We need 5,000 a year of the front half of a cover that ejects an eight-channel pipette's tips; a rear half meets it at the row's central plane, with a 0.7 mm lip 1.2 mm deep. Heights count from the ejector bar's underside, depths from that plane: it slides 5 mm down over a case 75 mm wide (83 at side bosses, 31 to 37 high), 9 to 62.5 high and 6.3 deep (9.5 at bosses 1.5 to 7.5 off centre), and drives the 76 × 12 mm bar by a 60 mm ledge, 8.4 deep and 7.7 to 9 high. At 71.5 mm, two 4.8 mm springs, 26 mm off centre and 2.2 deep, lift it, and a 4 mm fork leg, 5 to 6.9 deep, notched in to 6 from 72.75 to 74.9, brings 60 N down a 4.3 mm way in a 14 mm stem, under a collar at 75. It meets ethanol and 121 °C steam.

The push enters near the stem and must leave along the ejector bar, so a 1.6 mm shell links two supports. At the top, a ledge under the fork's leg stands on a 1.4 mm web tied to wall and roof. Where the web steps back for the stem, 60 N × 1.3 mm on about 4 mm³ gives 20 MPa. The web's inner part ends at 67.8 mm, still 0.3 mm above the case after full travel. At the bottom, a 60 mm rib bears on the bar's ledge.

A roof tongue in the fork's notch keeps it in place. Pads take the springs, and two narrow ribs guide the shroud with 0.2 mm of play on the case.

I chose PP, which bears steam and ethanol, injection moulded with one core from the seam. A rebate 1.4 mm deep takes the rear half's lip, and six bosses have blind pilot holes for 2.2 mm thread-forming screws, so no screw shows in front. The two holes at 64 mm go 10.5 mm deep, as 8.5 mm would leave their bosses solid for the last 2 mm, and the wall in front would sink.

On a 1.6 mm wall, PP wants roots of about 1 mm. The bar's rib is therefore 0.9 mm thick at its edge and 1 mm at its root, where a 1.2 mm rib would reach 1.3 mm; 60 N × 2.2 mm on 10 mm³ gives it 13 MPa. The web stays 1.5 mm thick at its root, as thinning it to 1 mm there would raise its 20 MPa to about 28, too near PP's yield at some 30 MPa. The bosses' walls also stay about 1.6 mm thick at their roots, as a 2.2 mm screw wants a boss about twice its own width, and the two bosses at 70.4 mm are solid up to the roof and for their last 0.8 mm. Sink marks will show at the web and the bosses, so I chose a fine texture for the cavity, about 0.01 mm deep, which makes such marks less noticeable and still releases at 1° of draft. I ask the rear half's designer for the same texture, so that the halves match.

CAD program (build123d, mm):

```python
"""Front shroud."""

from math import radians, tan
from build123d import *

DRAFT, FINE = 1, 0.5  # degrees: usual, and on faces that others rest on
LEAN = tan(radians(DRAFT))
FRONT, BACK = -1, 1
PILOT = 1.8
CLEAR = 2.4
SINK = 4.5
BOSS = 4.6
PLAY = 0.2
LIP = 1.2  # how far a housing's back half laps into the front half
EJECT = 5
EJECTOR_LENGTH = 76
EJECTOR_WIDTH = 12
LEDGE_LENGTH = 60
LEDGE_Z = 7.7
SHROUD_WALL, SHROUD_LOW, SHROUD_TOP, SHROUD_SAG, SHROUD_CROWN = 1.6, 4.7, 74.7, 2.5, 4
SHROUD_ROWS = [  # height, half width, depth, fullness
    (0, 39.5, 10.5, 1), (13, 42.4, 11.5, 1), (26, 45.1, 12.4, 1), (39, 47.1, 13.1, 1),
    (52, 48.6, 13.6, 1), (65, 49.4, 13.9, 1), (78, 49.6, 14, 1)]
SHROUD_SCREWS, SHROUD_SEAT = [(s * x, z) for x, z in ((40.1, 27), (42, 64), (12, 70.4)) for s in (-1, 1)], 8
ROOF_Z = 72.95
CASE_DEPTH = 6.3
CASE_LOW = 9
CASE_TOP = 62.5
SPRING_RIB = 23.5
WELLS = (-26, 26)
WELL = 5.2
WELL_ROOF = 71.5
STEM = 14
LEG_WIDTH, LEG_Y, NOTCH_Y, FORK_Z = 4, 5, 6, 71.5


def pull(start, end, taper=DRAFT, both=False, mode=Mode.ADD):
    """Extrudes the last front-view sketch from y = start to y = end; its walls lean in by the draft."""
    plain = extrude(amount=start - end, mode=Mode.PRIVATE).moved(Pos(Y=start)).solids()
    neutral = Plane((0, start, 0), z_dir=(0, end - start, 0))
    drafted = [s.draft(s.faces().filter_by(Plane.XZ, reverse=True), neutral, taper) for s in plain]
    add(drafted + [s.mirror(neutral) for s in drafted if both], mode=mode)


def rounded(rows, side, inset=0):
    """A smooth half body on one side of y = 0. Fullness 0.55 is an ellipse, 1 a rounded box."""
    with BuildPart() as body:
        for z, half, depth, full in rows:
            a, b, y = half - inset, side * (depth - inset), -side * 0.5
            with BuildSketch(Plane.XY.offset(z)):
                with BuildLine():
                    Bezier((a, y), (a - LEAN * depth, y + full * (b - y)), (full * a - LEAN * depth, b), (0, b))
                    mirror(about=Plane.YZ)
                    Line((-a, y), (a, y))
                make_face()
        loft()
    return body.part


def arched(half, low, top, sag=0, crown=0):
    """A front-view outline whose lower edge sags and whose upper edge is crowned."""
    with BuildSketch() as outline:
        with BuildLine():
            left, right = (-half, low + sag), (half, low + sag)
            ThreePointArc(left, (0, low), right) if sag else Line(left, right)
            Line(right, (half, top - crown))
            ThreePointArc((half, top - crown), (0, top), (-half, top - crown))
            Line((-half, top - crown), left)
        make_face()
    return outline.sketch


def span(width, low, top, x=0):
    """A front-view rectangle between two heights."""
    with Locations((x, (low + top) / 2)):
        Rectangle(width, top - low)


def spots(places, diameter):
    """Circles of one size."""
    with Locations(*places):
        Circle(diameter / 2)


def seam(rows, wall, side, low, top):
    """Along both sides of a housing: the lip of the back half, or the rebate that takes it in the front half."""
    play = 0.1 if side == FRONT else 0
    with BuildSketch(Plane.XZ.offset(-0.3)) as strips:
        with BuildLine():
            outer, inner = (Spline(*[(half - inset, z) for z, half, *_ in rows]) for inset in (wall / 2 - play, wall - 0.1 + 4 * play))
            Line(outer @ 0, inner @ 0)
            Line(outer @ 1, inner @ 1)
        make_face()
        split(bisect_by=Plane.ZX.offset(low - 2 * play))
        split(bisect_by=Plane.ZX.offset(top + 2 * play), keep=Keep.BOTTOM)
        mirror(about=Plane.YZ)
    extrude(strips.sketch, amount=0.3 + LIP + 2 * play, dir=(0, -1, 0), mode=Mode.SUBTRACT if side == FRONT else Mode.ADD)


def shroud_body(side, inset, low, sag=0):
    with BuildPart() as body:
        with BuildSketch(Plane.XZ):
            add(arched(50, low, SHROUD_TOP - inset, sag, SHROUD_CROWN))
        pull(0, side * 20)
        add(rounded(SHROUD_ROWS, side, inset), mode=Mode.INTERSECT)
    return body.part


side = FRONT

with BuildPart() as room:
    add(shroud_body(side, SHROUD_WALL, LEDGE_Z - 0.13))
    with BuildSketch(Plane.XZ):  # screw bosses, and pads over the springs
        spots(SHROUD_SCREWS, BOSS)
        for x, z in SHROUD_SCREWS[-2:]:
            span(BOSS, z, SHROUD_TOP, x)
        for x in WELLS:
            span(WELL, WELL_ROOF, SHROUD_TOP, x)
    pull(0, side * 20, -FINE, mode=Mode.SUBTRACT)
    if side == BACK:
        with BuildSketch(Plane.XZ):
            spots(SHROUD_SCREWS, SINK + 2.4)
        pull(SHROUD_SEAT - 1.3, 20, -DRAFT, mode=Mode.SUBTRACT)
    with BuildSketch(Plane.XZ):  # a rib that bears on the ejector bar's ledge, and two that slide on the case
        span(LEDGE_LENGTH, CASE_LOW + PLAY, CASE_LOW + PLAY + 0.9)  # 1 mm at its root, against sink marks
        for x in WELLS:
            span(1, CASE_LOW + 1, SPRING_RIB, x)
    pull(side * (CASE_DEPTH + PLAY), side * 20, -DRAFT, mode=Mode.SUBTRACT)
with BuildPart() as shroud:
    add(shroud_body(side, 0, SHROUD_LOW, SHROUD_SAG))
    ends = shroud.faces().sort_by(Axis.Z)
    fillet([e for e in ends[0].edges() + ends[-1].edges() if abs(e.center().Y) > 2], 1)
    add(room, mode=Mode.SUBTRACT)
    with BuildSketch():
        RectangleRounded(EJECTOR_LENGTH + 0.4, EJECTOR_WIDTH + 0.4, 3.2)
    extrude(amount=LEDGE_Z + 0.5, mode=Mode.SUBTRACT)
    with BuildSketch(Plane.XY.offset(FORK_Z)):  # round the stem, with a tongue for the fork's notch
        Circle(STEM / 2 + 0.2)
        with Locations((0, side * (NOTCH_Y + 1.05))):
            Rectangle(LEG_WIDTH, 2, mode=Mode.SUBTRACT)
    extrude(amount=5, mode=Mode.SUBTRACT)
    # a ledge under the whole end of the fork's leg, on a web that is tied to wall and roof
    for width, low, top, edge in ((LEG_WIDTH - 0.2, FORK_Z - 1.2, FORK_Z, LEG_Y + 0.1), (1.4, CASE_TOP + EJECT + 0.3, FORK_Z - 1, LEG_Y + 0.1),
                                  (1.4, CASE_TOP, ROOF_Z + 0.5, STEM / 2 + 0.3)):
        with BuildSketch(Plane.XZ):
            span(width, low, top)
        pull(side * edge, side * 13, -FINE)
    seam(SHROUD_ROWS, SHROUD_WALL, side, CASE_LOW, SHROUD_TOP - SHROUD_CROWN - SHROUD_WALL)
    # the pair at 64 mm goes right to the wall, as 8.5 mm would leave its bosses solid for the last 2 mm
    for places, depth in ((SHROUD_SCREWS[:2], 8.5), (SHROUD_SCREWS[2:-2], 10.5), (SHROUD_SCREWS[-2:], 11.5)):
        with BuildSketch(Plane.XZ):
            spots(places, PILOT if side == FRONT else CLEAR + 0.1)
        pull(0, side * depth, FINE, mode=Mode.SUBTRACT)
    if side == BACK:
        with BuildSketch(Plane.XZ):
            spots(SHROUD_SCREWS, SINK)
        pull(SHROUD_SEAT, 20, -DRAFT, mode=Mode.SUBTRACT)

result = shroud.part
```
